- Fills the gap between a linear-guide carriage and the plate that the carriage holds.
- Datum: the carriage's top face and its centre.
- Carriage: steel top 70 mm along the rail and 60 mm across, with four M8 threads on a 40 mm square.
- Plate: parallel to that face, nominally 21 mm away. The mast is welded, so the real gap differs from cell to cell and is measured at assembly.
- It sits in a window 80 mm along the rail and 68 mm across.
- Force: 4.3 kN, pushing or pulling, and up to 9.8 kN sideways, plus the clamping of the four screws that pass through.
- Behind covers that let in some dust and drips.
- Four in each cell: 800 a year.

Since the gap is only known once the mast is welded, the thickness has to be easy to correct. A solid block, ground on both faces to the measured gap, does that. It also keeps the faces parallel, so the carriage is not twisted when the screws are tightened.

I saw it from S235 flat bar with stock left for grinding; the nominal thickness is 21 mm. The outline is 70 x 60 mm, the same as the carriage's steel top, so the whole top bears. That leaves 5 mm and 4 mm to the window's edges.

Four 9 mm holes on the 40 mm square clear the M8 screws. The remaining area is about 3,950 mm². With class 10.9 screws tightened to about 25 kN each, the pressure is (4 x 25 + 4.3) kN / 3,950 mm² = 26 MPa, so mild steel needs no hardening.

The sideways force is held by friction alone, since the screws have play in their holes. Clean, dry steel at a coefficient of 0.15 holds (4 x 25 - 4.3) kN x 0.15 = 14.4 kN against 9.8 kN. Class 8.8 screws, at about 17 kN each, would hold only 9.6 kN. Oil would take the coefficient down to about 0.1 and let the joint slip, so the ground faces are oiled against rust only in store, and are wiped clean with solvent before fitting, as are the faces they meet. The shim's sides are out of reach once the plate is on, so after grinding they are coated with a rust-protection wax that dries hard, and only the faces are wiped.

CAD program (OpenSCAD, mm):

```openscad
// Carriage shim.

$fn = 96;

CLEAR_M8 = 9;
COLUMN_W = 150;
RAIL_PAD_T = 14;
RAIL_Y = COLUMN_W / 2 + RAIL_PAD_T;
BLOCK_H = 45;
BLOCK_W = 60;
BLOCK_HOLES = 40;
MAST_Y = 154;
DOUBLER_Y = MAST_Y + 1;
SHIM_L = 70;
SHIM_T = DOUBLER_Y - RAIL_Y - BLOCK_H;
eps = 0.01;


module carriage_shim() {  // ground in pairs, two to a plate, to the gap measured from the carriage to the face that the plate is screwed against
    difference() {
        translate([-SHIM_L / 2, -BLOCK_W / 2, 0])
            cube([SHIM_L, BLOCK_W, SHIM_T]);
        for (x = [-1, 1] * BLOCK_HOLES / 2, y = [-1, 1] * BLOCK_HOLES / 2)
            translate([x, y, -eps])
                cylinder(d = CLEAR_M8, h = SHIM_T + 2 * eps);
    }
}


carriage_shim();
```
